Three joints of a robot arm each end in an open drum full of electronics. Each needs a removable cover that people may touch. Sizes in mm; z is the drum's axis, x points to its side port.
- Drum: Ø116 outside. Its rim is cut at 19°, crosses the axis at z 39 and is high toward +x.
- Seal: a foam ring 3 thick and 3.2 wide lies on the rim, 0.2 inside the drum's skin, and must be pressed to 2.
- Fixing: four posts with M3 threads on Ø102. Tops at z 60.1 at ±45° from x, and at z 52.1 at ±135°. Screw heads are Ø5.7 and seal under the head.
- Inside: a Ø109 board up to z 30; wires rise to z 60 near the axis.
- Dust, splashes and knocks.
- 12,000 a year.

At 12,000 a year a moulded PC-ABS cover pays for its tool, and the material takes knocks. The mould parts along the slanted rim. The wall is 2 mm with 2° of draft.

The crown crosses the axis at z 63.5, so its inside clears the wires by 1.5 mm. It rises 8° toward the port, where the posts are taller. Its edge is rounded by 9 mm for people's hands.

Each screw sits in a well that opens outward, with a 2 mm floor resting on the post. The posts therefore set the cap's height, and with it the foam's squeeze: the rebate leaves 2 mm above the rim. A skirt 1.4 mm thick hides the foam and stops 0.4 mm short of the drum, so plastic never takes the load from the seal. Round the rim a bead stands about 1.8 mm proud of the drum.

The part in FreeCAD (millimetres):

```python
"""Large cap."""

import FreeCAD as App
import Part
from FreeCAD import Vector
from math import radians, tan

DRAFT = tan(radians(1.5))
CLEARANCE = {2: 2.2, 2.5: 2.7, 3: 3.4, 4: 4.5, 6: 6.6}
BOARD = 1.6
LOWER_STANDOFF = 12
UPPER_STANDOFF = 22
TALL_STANDOFF = 30
CAP_WALL, CAP_DRAFT = 2, tan(radians(2))
BEAD, BEAD_HEIGHT, SKIRT, SKIRT_GAP, CAP_BORE, CAP_BOSS = 1.8, 4.5, 1.4, 0.4, 6.4, 9.6
GASKET_GAP = 2


class Large:
    """Base, shoulder and elbow."""
    r = 58
    rim, slant, top, tilt, cap_edge = 39, 19, 63.5, 8, 9
    post_r, standoffs = 51, {45: TALL_STANDOFF, 135: UPPER_STANDOFF, 225: UPPER_STANDOFF, 315: TALL_STANDOFF}  # the tall ones keep the cap's bosses above the high side of its gasket
    deck = 16.5
    board = deck + LOWER_STANDOFF


def tilted_plane(z, angle):
    return App.Placement(Vector(0, 0, z), App.Rotation(Vector(0, 1, 0), -angle))


def offset(plane, distance):
    return plane * App.Placement(Vector(0, 0, distance), App.Rotation())


def space_above(plane):
    """A block that covers everything on the upper side of a plane."""
    return Part.makeBox(300, 300, 300, Vector(-150, -150, 0)).transformed(plane.toMatrix())


def round_top(shape, radius):
    top = max(shape.Faces, key=lambda f: f.CenterOfMass.z)
    return shape.makeFillet(radius, top.Edges)


def slot(length, radius, z):
    """Slot outline along x, its first arc centred on the z axis."""
    a, b = Vector(0, -radius, z), Vector(length, -radius, z)
    c, d = Vector(length, radius, z), Vector(0, radius, z)
    return Part.Wire([
        Part.LineSegment(a, b).toShape(),
        Part.Arc(b, Vector(length + radius, 0, z), c).toShape(),
        Part.LineSegment(c, d).toShape(),
        Part.Arc(d, Vector(-radius, 0, z), a).toShape(),
    ])


def drafted_slot(post, length, width, z=0, height=20):
    """A slot on a post that widens upward."""
    low = slot(length, width / 2, z)
    high = slot(length, width / 2 + height * DRAFT, z + height)
    return Part.makeLoft([low, high], True, True).transformed(post.toMatrix())


def rim_plane(j, lift=0):
    return tilted_plane(j.rim + lift, j.slant)


def cap_radius(j, z):
    return j.r + 0.2 - (z - j.rim) * CAP_DRAFT


def cap_dome(j, wall):
    """The cap's drafted drum under a crown that falls away from the port; with a wall, the room inside it."""
    height = 2 * j.top
    drum = Part.makeCone(cap_radius(j, 0) - wall, cap_radius(j, height) - wall, height)
    dome = drum.cut(space_above(tilted_plane(j.top - wall, j.tilt)))
    return round_top(dome, j.cap_edge - wall)


def cap_posts(j):
    """The tops of the standoffs that carry the cap, x outward."""
    return [
        App.Placement(Vector(0, 0, 0), App.Rotation(Vector(0, 0, 1), a))
        * App.Placement(Vector(j.post_r, 0, j.board + BOARD + length), App.Rotation())
        for a, length in j.standoffs.items()
    ]


def bead_cone(j, out):
    return Part.makeCone(j.r + out + j.rim * DRAFT, j.r + out - j.top * DRAFT, j.rim + j.top)


def cap_outside(j):
    """The outer form with bead and screw wells that open outward, running on below the rim."""
    bead = bead_cone(j, BEAD).cut(space_above(rim_plane(j, BEAD_HEIGHT)))
    form = round_top(bead, 1).fuse(cap_dome(j, 0)).removeSplitter()
    for post in cap_posts(j):
        form = form.cut(drafted_slot(post, CAP_BOSS, CAP_BORE, CAP_WALL))
        form = form.cut(Part.makeCylinder(CLEARANCE[3] / 2, CAP_WALL, post.Base))
    return form


def cap_room(j):
    """The inside with its screw bosses, and the rebate in which the gasket lies behind the skirt."""
    room = cap_dome(j, CAP_WALL)
    for post in cap_posts(j):
        room = room.cut(drafted_slot(post, CAP_BOSS / 2, CAP_BOSS))
    rebate = bead_cone(j, BEAD - SKIRT).cut(space_above(offset(rim_plane(j), GASKET_GAP)))
    return room.fuse(rebate).removeSplitter()


def cap_seat(j):
    return offset(rim_plane(j), SKIRT_GAP)


j = Large

piece = cap_outside(j).common(space_above(cap_seat(j)))
piece = piece.cut(cap_room(j))

result = piece.removeSplitter()
Part.show(result)
```
